Current has to pass from a fixed terminal to the moving stem of a vacuum interrupter. Datum: middle of the terminal's inner face; y towards the stem, z up.

- 1,250 A continuous, 25 kA for 4 s.
- Terminal face at y 0: four M12 bolts at 44.45 and an M8 screw in the middle. A plate 70 square presses the joint.
- Stem clamp: its face at y 60 looks back at the terminal. It is 66.7 wide, from z -28.4 to -3, with two M8 threads at x ±21, z -15.7.
- The clamp moves 11 down and back, and up to 14 as the contacts wear, 10,000 times, and must hardly feel the connection.
- Room: walls 77 apart, a ledge 3 deep at z -38 along the foot of the terminal face, a floor at z -43 beyond it, and a plate whose lower front edge lies at y 54, z 53.
- 3,000 a year.

A solid copper strip would carry this current but fight the stroke. I stack forty foils of 0.2 instead. Free to slide on each other, they bend 40² = 1,600 times more easily than one strip of 8. Both ends are pressure-welded solid and drilled for the bolted joints.

The pack is 66.7 wide, like the clamp. Its free length has 66.7 × 8 = 533 mm², so 1,250 A makes 2.3 A/mm². The short circuit warms it by (25,000/533)² × 4 × 0.02/3.45 = 51 K.

It stands as an arch 60 across, since a straight piece between the two faces would have no length to flex in. The outer bends have a radius of 22, which passes the plate's edge by 2.

At the terminal the strip widens to 75, so that there is more copper round the four M12 holes. That still fits between the walls.

The part in build123d (millimetres):

```python
"""Flexible link."""

from build123d import *

O = (0, 0)
CLEAR = {3: 3.4, 4: 4.5, 5: 5.5, 6: 6.6, 8: 9, 10: 11, 12: 13.5, 16: 17.5, 20: 22}
POLE_MID = 440
POST_L = 145
BRACKET_L = 197
FACE_Y = -POST_L - BRACKET_L
PAD = 26
PAD_W = 75
TERMINAL_Z = 62
TERMINAL_PITCH = 44.45
TERMINAL_HOLES = [(u * TERMINAL_PITCH / 2, v * TERMINAL_PITCH / 2) for u in (-1, 1) for v in (-1, 1)]
BRACE_L = 250
BRACKET_Z = (POLE_MID - BRACE_L / 2, POLE_MID + BRACE_L / 2)
BOTTLE_Y = -230
STEM_TOP = 624
CLAMP_W = 66.675
CLAMP_H = 25.4
CLAMP_Y = (-26, 32)
FLEX_BOLT_X = 21
CLAMP_Z = STEM_TOP - CLAMP_H / 2
FLEX_W = CLAMP_W
FLEX_T = 8
FLEX_TOP = 684
FLEX_BEND = 22
FLEX_LAP = PAD_W / 2
FLEX_SPAN, PAD_BOLT_Z = BOTTLE_Y + CLAMP_Y[0] - FACE_Y - PAD, BRACKET_Z[1] + TERMINAL_Z


def outline(points, plane=Plane.XY):
    """A closed outline; a third number rounds that corner."""
    with BuildSketch(plane) as sketch:
        Polygon(*[p[:2] for p in points], align=None)
        for u, v, radius in (p for p in points if len(p) == 3):
            fillet(sketch.vertices().sort_by_distance((u, v, 0))[0], radius)
    return sketch.sketch


def rounds(d, places=(O,), plane=Plane.XY):
    with BuildSketch(plane) as sketch:
        with Locations(*places):
            Circle(d / 2)
    return sketch.sketch


def across(y):
    """The plane of (x, z) at y; it faces -y."""
    return Plane.XZ.offset(-y)


CUT = dict(mode=Mode.SUBTRACT)


def flexible_blank():
    """Copper foils, welded solid at both ends; the origin lies in the middle of the pad."""
    span, crown, foot = FLEX_SPAN, FLEX_TOP - PAD_BOLT_Z, STEM_TOP - CLAMP_H - PAD_BOLT_Z
    outer, inner = ([(t, -FLEX_LAP), (t, crown - t, FLEX_BEND - t), (span - t, crown - t, FLEX_BEND - t), (span - t, foot)] for t in (0, FLEX_T))
    palm = [(FLEX_LAP, -FLEX_LAP, 10), (FLEX_LAP, TERMINAL_PITCH / 2 + 4, 10), (FLEX_W / 2, crown - FLEX_BEND)]  # wider round the terminal bolts
    with BuildPart() as part:
        extrude(outline(inner + outer[::-1], Plane.YZ), FLEX_W / 2, both=True)
        extrude(outline(palm + [(-x, *rest) for x, *rest in reversed(palm)], Plane.XZ), -FLEX_T)
    return part.part


with BuildPart() as part:
    add(flexible_blank())
    extrude(rounds(CLEAR[12], TERMINAL_HOLES, Plane.XZ), -FLEX_T, **CUT)
    extrude(rounds(CLEAR[8], plane=Plane.XZ), -FLEX_T, **CUT)
    extrude(rounds(CLEAR[8], [(x, CLAMP_Z - PAD_BOLT_Z) for x in (-FLEX_BOLT_X, FLEX_BOLT_X)], across(FLEX_SPAN)), FLEX_T, **CUT)

result = part.part
```
